A rod seal in our gripper cylinder has nothing sound to stand on. It is a U-cup, 10 × 14 mm, flush with the lower face of the rod cover. The part underneath has an 11 mm rod hole and a slot 5.2 mm wide running right across it, so the seal's heel would be pushed into the gap. Please design the piece that goes between.

It lies in a 21.97 mm bore, trapped flat between the rod cover above and that slotted face below. The 9.97 mm rod slides through without touching it. Air at 0.7 MPa presses on the seal from above. Every millimetre here lengthens the hand, so use no more than 2 mm. One per hand, 1,500 a year.

A plain washer does the job: it gives the seal an unbroken ring and bridges the slot. I turn it from 6061 and face the side that carries the seal.

The hole is 10.5 mm. That leaves about 0.27 mm round the rod, too little for the heel to creep into, while the bush above keeps the rod off the edge. The outside is 21.94 mm to slide into the bore, with a 0.3 mm chamfer on one edge.

A thickness of 1.5 mm is ample. Taken as a strip across the 5.2 mm slot, it sees 0.7 × 5.2²/8 = 2.4 N mm per mm of width, or about 6 MPa in bending. It needs no fastening, because its neighbours trap it.

CAD program (FreeCAD, mm):

```python
"""Seal support."""

import FreeCAD as App
import Part
from FreeCAD import Vector

EDGE = 0.3
CLOSE_PLAY = 0.03
SEAT_D = 22
SUPPORT_H = 1.5
HARD_COAT = 0.03  # by which hard anodising closes the cylinder body's bore and holes
INSERT_D = SEAT_D - HARD_COAT - CLOSE_PLAY
ROD_HOLE_D = 10.5

support = Part.makeCylinder(INSERT_D / 2, SUPPORT_H)
top_edges = [e for e in support.Edges if e.BoundBox.ZMin > SUPPORT_H / 2]
support = support.makeChamfer(EDGE, top_edges)
support = support.cut(Part.makeCylinder(ROD_HOLE_D / 2, SUPPORT_H + 2, Vector(0, 0, -1)))

result = support
Part.show(result)
```
